Floor of an indoor delivery robot; it ties the welded steel frame together. Datum: body middle, y toward the tail, mm.
- Skirts surround it, 503 × 830 inside, corners cut 84 at 45°. A 3 mm steel bar is welded on edge along each corner.
- Casters at (±165, ±322) sweep 121 circles through it. The rear pair tilts with its rockers, 2.5° tail up to 4° tail down, about a shaft at y 230, 19 above the floor's top. Drive units need |x| > 136 clear, within 80 of y = −15.
- Upright sheets have 20 mm tabs: 1.9 thick at x ±129, y −220, −130, 130, 230; at x ±60, 4.76 thick at y 87.4 and 1.9 thick at y 264.
- Cover screws, M4, adjustable: (±242, ±155), (±242, ±225), (±60, ±406).
- Units, M4: 138 × 70 about (0, −60); 56 × 92 about (−64, −167); pairs 56 apart about (50, −155) and (44, −215); (±40, ±342).
- M5: x ±190 and ±225, y −125 and 95; pillars 172 × 234 about (0, −115).
- 150 a year.

Everything meets this part in one plane, so I keep it a flat blank of 2.28 mm S235, laser-cut with no bends. The steel welds to the uprights and holds pressed-in nuts.

The outline runs about 1 mm inside the skirts. The caster wells are 128 mm across, 3.5 mm clear of the sweep all round while the rockers stand level. At 2.5° tail up a rear caster's sweep moves 1.1 mm toward the tail, which still leaves just over 2 mm there. At 4° tail down it moves at most 1.5 mm toward the nose, which leaves at least 2 mm on that side. A well this wide leaves only 2.9 mm of sheet outside each well at the corner; the bar welded on edge there carries the edge. The wheel notches start at x = 132 and leave a waist 264 mm wide.

Each slot is 0.25 mm larger than its tab in both directions, so the uprights locate themselves before welding. The units' holes are 5.4 mm and the outer M5 ones 6.4 mm, for clinch nuts; the pillars get plain 5.5 mm holes. The twelve cover holes are 5 mm for M4 screws, which lets a cover shift by 0.5 mm while its gaps are set.

The model, in CadQuery:

```python
"""Floor pan.

The origin lies between the drive wheels, 15 ahead of the body's middle: the solid's y is the brief's y + 15. The underside is at z = 0.
The numbers for outline, caster wells, slots, cover screws and receptacles count from the body's middle, as in the brief; the others count from the origin.
"""

import math
import cadquery as cq

FRAME_T = 1.9
FLOOR_T = 2.28
PLATE_T = 4.76
CLEAR = {2.2: 2.6, 2.9: 3.4, 3: 3.4, 4: 4.5, 5: 5.5, 6: 6.6, 8: 9}
CLINCH = {4: (5.4, 7.9, 2), 5: (6.4, 8.7, 2), 6: (8.7, 11, 4)}  # shank, body, height
BODY_L, BODY_W, BODY_Y = 835, 508, 15
CORNER, CORNER_R = 85, 35
SKIRT_Z = 42
COVER_T = 2.5
COVER_DRAFT = 1  # the skirts lean in to leave the forming tool
BLOCK_L = 15
BLOCK_HOLE = 9
BLOCK_YS, BLOCK_X, BLOCK_SCREW_HOLE = (-155, -225), 60, 5  # the wide holes let a cover be set to its gaps
DRAWER_HOLES = 80
HOOD_L = 42
RECEPTACLE_L = 30
DRAWER_GAP = 1
FLOOR_Z, FLOOR_GAP = 47, 3.5  # the pan's edge runs 1 inside the skirts all round, behind the bumpers
WHEEL_NOTCH, CASTER_WELL_D = (132, 89), 128
TAB_L, TAB_PLAY, WALL_TAB_YS, CROSS_TAB_X = 20, 0.25, (-220, -130, 130, 230), 60  # tabs in the pan's slots set the frame for welding
WALL_X = 130
REAR_BULKHEAD_Y = 263
JAW_Y = 85
BRIDGE_SCREWS = ((190, 110), (225, 110))
CASTER_AT = (165, -322)
DRIVER_AT = (0, -45)
DRIVER_HOLES = (138, 70)
CONTACTOR_AT = (50, -140)
RESISTOR_AT = (44, -200)
UNIT_HOLES = 56
SAFETY_AT = (-64, -152)
SAFETY_HOLES = (56, 92)
TRAY_Y = -100
PILLARS = (172, 234)


def tan(angle):
    return math.tan(math.radians(angle))


def grid(size, centre=(0, 0)):
    """The four corners of a hole pattern."""
    return [(centre[0] + i * size[0] / 2, centre[1] + j * size[1] / 2) for j in (-1, 1) for i in (-1, 1)]


def mirrored(half):
    """A whole outline from its half at +x."""
    return [*half, *((-x, y) for x, y in reversed(half) if x)]


def octagon(width, length, cut_x, cut_y):
    x, y = width / 2, length / 2
    return mirrored([(x - cut_x, -y), (x, cut_y - y), (x, y - cut_y), (x - cut_x, y)])


def skirt_lean(z):
    return (z - SKIRT_Z) * tan(COVER_DRAFT)


PLUG_BLOCK_Y = COVER_T + skirt_lean(FLOOR_Z) - BODY_L / 2
HOOD_Y = PLUG_BLOCK_Y + BLOCK_L
RECEPTACLE_Y = HOOD_Y + HOOD_L + DRAWER_GAP
COVER_SCREWS = mirrored([*((BODY_W / 2 - COVER_T - skirt_lean(FLOOR_Z) - BLOCK_HOLE, y) for y in BLOCK_YS),
                         (BLOCK_X, PLUG_BLOCK_Y + BLOCK_HOLE)])
BRIDGE_HOLES = [(x, s * y) for x, y in BRIDGE_SCREWS for s in (1, -1)]
UNIT_SCREWS = [*grid(DRIVER_HOLES, DRIVER_AT), *grid(SAFETY_HOLES, SAFETY_AT), *((x + s * UNIT_HOLES / 2, y) for x, y in (CONTACTOR_AT, RESISTOR_AT) for s in (1, -1)),
               *grid((DRAWER_HOLES, -2 * RECEPTACLE_Y - RECEPTACLE_L), (0, BODY_Y))]

corner_cut = CORNER - FLOOR_GAP * (2 - math.sqrt(2))
pan = (
    cq.Workplane("XY", origin=(0, BODY_Y, 0))
    .polyline(octagon(BODY_W - 2 * FLOOR_GAP, BODY_L - 2 * FLOOR_GAP, corner_cut, corner_cut))
    .close()
    .extrude(FLOOR_T)
    .edges("|Z")
    .fillet(CORNER_R - FLOOR_GAP)
    .pushPoints(grid((2 * CASTER_AT[0], -2 * CASTER_AT[1])))
    .circle(CASTER_WELL_D / 2)
    .cutBlind(FLOOR_T)
    .pushPoints(mirrored([(WALL_X - FRAME_T / 2, y) for y in WALL_TAB_YS]))
    .rect(FRAME_T + TAB_PLAY, TAB_L + TAB_PLAY)
    .cutBlind(FLOOR_T)
)
for y, t in ((JAW_Y, PLATE_T), (REAR_BULKHEAD_Y, FRAME_T)):
    pan = (
        pan.pushPoints(mirrored([(CROSS_TAB_X, y + t / 2)]))
        .rect(TAB_L + TAB_PLAY, t + TAB_PLAY)
        .cutBlind(FLOOR_T)
    )

wheel_notches = (
    cq.Workplane("XY")
    .pushPoints([(-BODY_W / 2, 0), (BODY_W / 2, 0)])
    .rect(BODY_W - 2 * WHEEL_NOTCH[0], 2 * WHEEL_NOTCH[1])
    .extrude(FLOOR_T)
    .edges("|Z")
    .fillet(10)
)
pan = pan.cut(wheel_notches)

for d, spots in ((CLINCH[5][0], mirrored(BRIDGE_HOLES)),
                 (CLINCH[4][0], UNIT_SCREWS),
                 (CLEAR[5], grid(PILLARS, (0, TRAY_Y))),
                 (BLOCK_SCREW_HOLE, [(x, BODY_Y + s * y) for s in (1, -1) for x, y in COVER_SCREWS])):
    pan = pan.cut(cq.Workplane("XY").pushPoints(spots).circle(d / 2).extrude(FLOOR_T))

result = pan
```
